Two 50 W servo motors in a robot's forearm and elbow each drive a toothed belt of 3 mm pitch, HTD profile. One pulley design should serve both motors. Distances are from the motor's mounting face.

- Shaft: Ø6, 20 mm long, with a flat 0.5 mm deep from 5 mm to the end.
- Belt one: 6 mm wide, centred at 18 mm, to a 32-tooth pulley, ratio 2:1.
- Belt two: 4 mm wide, centred at 16.5 mm, to a 16-tooth pulley, ratio 1:1.
- Both driven pulleys guide the belt on the side away from the motor. This one must guide it on the near side.
- Free length: from 5 to 22 mm.
- Peak torque: 0.27 N m, in both directions.
- Low inertia is wanted; 900 a year.

Both ratios come out at 16 teeth, so one part can serve if its toothed length covers both belts. They span 14.5 to 21 mm from the motor, and teeth from 14 to 21 mm take either.

I turn the pulley from 6061 bar, mill the 16 grooves, and anodise it against wear. Aluminium keeps the inertia low. The belt pulls with 0.27/0.00764 = 35 N at most, and under the grooves there are still 3 mm of metal round the 6 mm bore.

A set screw among the teeth would spoil a groove, so a hub 6 mm long and 18 mm in diameter stands on the motor's side. It holds an M3 screw that bears on the shaft's flat, so reversals can't make it slip round. The hub also guides the belt: its radius of 9 mm stands above the belt's back at about 8.5 mm. The far side stays open, and the belt slips on from there.

The part in CadQuery (millimetres):

```python
"""Small motor pulley; z = 0 where the hub meets the teeth, 14 mm from the motor's mounting face, and z points away from the motor."""

import math
import cadquery as cq

BELT_PITCH = 3
PITCH_LINE = 0.38
GROOVE_D = 2
GROOVE_DEPTH = 1.2
TIP_R = 0.3

teeth, bore, width, hub_d, hub_l, screw_z = 16, 6, 7, 18, 6, -3
r = teeth * BELT_PITCH / math.tau - PITCH_LINE


def polar(r, angle):
    return r * math.cos(math.radians(angle)), r * math.sin(math.radians(angle))


def pulley_profile():
    b = bore / 2
    return [(b + 0.3, -hub_l), (hub_d / 2, -hub_l), (hub_d / 2, 0), (r, 0), (r, width), (b + 0.3, width), (b, width - 0.3), (b, 0.3 - hub_l)]


def groove_centres():
    """Of a groove on the x axis: the radius at which its root's centre lies, and the angle to the centre of each tip radius."""
    root, tip, apart = r - GROOVE_DEPTH + GROOVE_D / 2, r - TIP_R, GROOVE_D / 2 + TIP_R
    return root, math.degrees(math.acos((root**2 + tip**2 - apart**2) / (2 * root * tip)))


def groove():
    """A round root that flares out into the radii of the teeth's tips."""
    root, angle = groove_centres()
    centre = cq.Vector(*polar(r - TIP_R, angle))
    inward = (cq.Vector(root, 0) - centre).normalized()
    outward = cq.Vector(*polar(1, angle))
    flank = centre + inward * TIP_R
    middle = centre + (inward + outward).normalized() * TIP_R
    return (
        cq.Workplane("XY")
        .moveTo(*polar(r, -angle))
        .threePointArc((middle.x, -middle.y), (flank.x, -flank.y))
        .threePointArc((r - GROOVE_DEPTH, 0), (flank.x, flank.y))
        .threePointArc((middle.x, middle.y), polar(r, angle))
        .lineTo(*polar(r + 1, angle))
        .lineTo(*polar(r + 1, -angle))
        .close()
        .extrude(width)
    )


part = cq.Workplane("XZ").polyline(pulley_profile()).close().revolve(360, (0, 0, 0), (0, 1, 0))

tooth_gap = groove()
for k in range(teeth):
    part = part.cut(tooth_gap.rotate((0, 0, 0), (0, 0, 1), 360 * (k + 0.5) / teeth))

# M3 set screw, from the hub's side into the bore
screw_hole = (
    cq.Workplane("YZ", origin=(hub_d / 2 + 0.5, 0, screw_z))
    .circle(3 / 2)
    .extrude(-((hub_d - bore) / 2 + 1))
)

result = part.cut(screw_hole)
```
